The site's fan duct bolts down onto the roof of a boiler's air box, over an opening of 1,500 × 700 mm in 6 mm plate. This part is the joint face on the roof. From the opening's edges the roof is free for 125 mm toward the burner front, and for at least 150 mm on the other three sides. The air is at 35 mbar, the joint stands outdoors and must stay tight with a flat gasket. Once the box is closed nobody can reach under the roof with a spanner. The duct maker drills his flange to match this one. One goes on each boiler, 12 a year.

With no access from below, the bolts need threads in the flange itself. I cut a frame from 20 mm S235 plate, tap it M16 and weld it flat onto the roof. The thickness gives a thread 1.25 diameters deep.

The rim is 70 mm wide with the bolts on its middle line, so the frame measures 1,640 × 840 mm and stays inside the free 125 mm.

Air pushes the joint apart with only 0.0035 × 1,500 × 700 = 3.7 kN. The gasket, not strength, therefore sets the number of bolts: 18, about 260 mm apart, to keep it pressed between them. Each carries some 200 N from the air.

The bolts must be short. The roof plate closes the holes below, and a long bolt would bottom before it clamps.

CAD program (CadQuery, mm):

```python
"""Air flange."""

import cadquery as cq

AIR_INLET = (1500, 700)
BURNER_THREAD = 16
DUCT_RIM = 70

width = AIR_INLET[1]
height = AIR_INLET[0]
thickness = 20
hole = BURNER_THREAD

rim, columns, rows = DUCT_RIM / 2, round(width / 250), round(height / 250)
spots = [(k * (width + DUCT_RIM) / columns - rim, v) for k in range(columns + 1) for v in (-rim, height + rim)]
spots += [(u, k * (height + DUCT_RIM) / rows - rim) for k in range(1, rows) for u in (-rim, width + rim)]

result = (
    cq.Workplane("XY")
    .moveTo(width / 2, height / 2)
    .rect(width + 2 * DUCT_RIM, height + 2 * DUCT_RIM)
    .rect(width, height)
    .pushPoints(spots)
    .circle(hole / 2)
    .extrude(thickness)
)
```
